A breaker sends fault current through a coil of resistance wire for up to 40 ms, 255 A through 0.9 ohm, and this part holds that coil while ceramic cement is poured round it. The coil is 15.3 mm across and 26.3 mm long. From its axis, a 1.3 mm wire tail leaves one end 7 mm to one side and 7.4 mm up; the foot of a bimetal strip, 1.5 mm thick and 2 mm high, enters the other end 5.6 mm to the opposite side, from 6.5 mm up, and must share the heat. The plastic housing leaves a space 31 mm long, 19.2 mm wide and, between the ribs that hold the case, 19 mm high, and the block may reach 140 °C. Plan on 300,000 a year.

One fault puts 255² x 0.9 x 0.04 = 2.3 kJ into the wire. The block has to soak that up before it reaches the plastic, so I want ceramic mass, not just a holder. Steatite insulates, stands the hot wire and can be pressed to shape and fired.

The case is a box of 30.5 x 18.8 x 18.8 mm. Filled with cement it is nearly 11 cm³ and stores about 24 J/K, so one lasting fault warms it by about 100 K.

The trough is 15.8 mm wide with a round bottom that follows the coil, and 27.5 mm long. The walls are 1.5 mm at the sides, at the ends and under the coil. Two notches in the end walls, 1.8 and 1.7 mm wide and about 3 mm deep, let the wire tail and the bimetal's foot drop in from above.

The trough gives the coil 0.5 mm in all, because fired steatite varies by about 1%, or 0.16 mm here. A trough of 15.4 mm would give it only 0.1 mm, and some cases wouldn't take their coil. The wire tail has the same 0.5 mm in its notch.

Everything opens upward, so a press can form it in one stroke.

The part in build123d (millimetres):

```python
"""Resistor case. A steatite trough, filled with cement round the resistor: a lasting fault warms the block by 100 K"""

from math import atan2, degrees, dist
from build123d import *

def heading(a, b):
    return degrees(atan2(b[1] - a[1], b[0] - a[0]))


POLE = 27
MID = POLE / 2
DRAFT = 0.6
RESISTOR = (62.25, 33.6)
RESISTOR_R = 7
RESISTOR_WIRE = 1.3
CASE_LONG = 30.5
CASE_WIDE = 18.8
BIMETAL_X = 85.5
BYPASS_BIMETAL = dict(path=[(66, 28), (BIMETAL_X + 0.75, 28), (BIMETAL_X + 0.75, 64)], thick=1.5, radius=1.8, z=(20, 22))


def shape(*corners):
    """A flat shape through its corners, (x, y) or (x, y, radius)."""
    with BuildSketch() as flat:
        Polygon(*[c[:2] for c in corners], align=None)
        for x, y, radius in [c for c in corners if len(c) == 3]:
            fillet(flat.vertices().sort_by_distance((x, y, 0))[0], radius)
    return flat.face()


def rect(x0, x1, y0, y1):
    return shape((x0, y0), (x1, y0), (x1, y1), (x0, y1))


def bar(a, b, wide):
    with BuildSketch() as flat:
        with Locations(Pos(*a) * Rot(0, 0, heading(a, b)) * Pos(dist(a, b) / 2, 0)):
            SlotCenterToCenter(dist(a, b), wide)
    return flat.face()


def pad(shapes, start, end, slope=DRAFT, mode=Mode.ADD, plane=Plane.XY, true_at=None):
    """Extrudes flat shapes from one height to another; they narrow on the way by the draft."""
    way, solids = plane.z_dir * (1 if end > start else -1), []
    neutral = Plane(plane.offset(start if true_at is None else true_at).origin, z_dir=way)
    for flat in shapes if isinstance(shapes, list) else [shapes]:
        solid = Solid.extrude(plane.offset(start) * flat, way * abs(end - start))
        solids.append(solid.draft([f for f in solid.faces() if abs(f.normal_at().dot(way)) < 0.5], neutral, slope) if slope else solid)
    add(solids, mode=mode)


def pocket(shapes, start, end, slope=DRAFT, plane=Plane.XY):
    pad(shapes, start, end, slope, Mode.SUBTRACT, plane)


x, y, r = CASE_LONG / 2, CASE_WIDE / 2, RESISTOR_R + RESISTOR_WIRE / 2 + 0.25  # fired steatite varies by about 1%
foot = BYPASS_BIMETAL["path"][0][1] - RESISTOR[1]
with BuildPart() as case:
    pad(shape((-x, -y, 1), (x, -y, 1), (x, y, 1), (-x, y, 1)), -y, y, 0)
    pocket(bar((0, 0), (0, 2 * y), 2 * r), 1.5 - x, x - 1.5, 0, Plane.YZ)
    pocket([rect(-x, 0, r - 1.8, r), rect(0, x, foot - 0.85, foot + 0.85)], y, BYPASS_BIMETAL["z"][0] - MID - 0.05, 0)

result = case.part
```
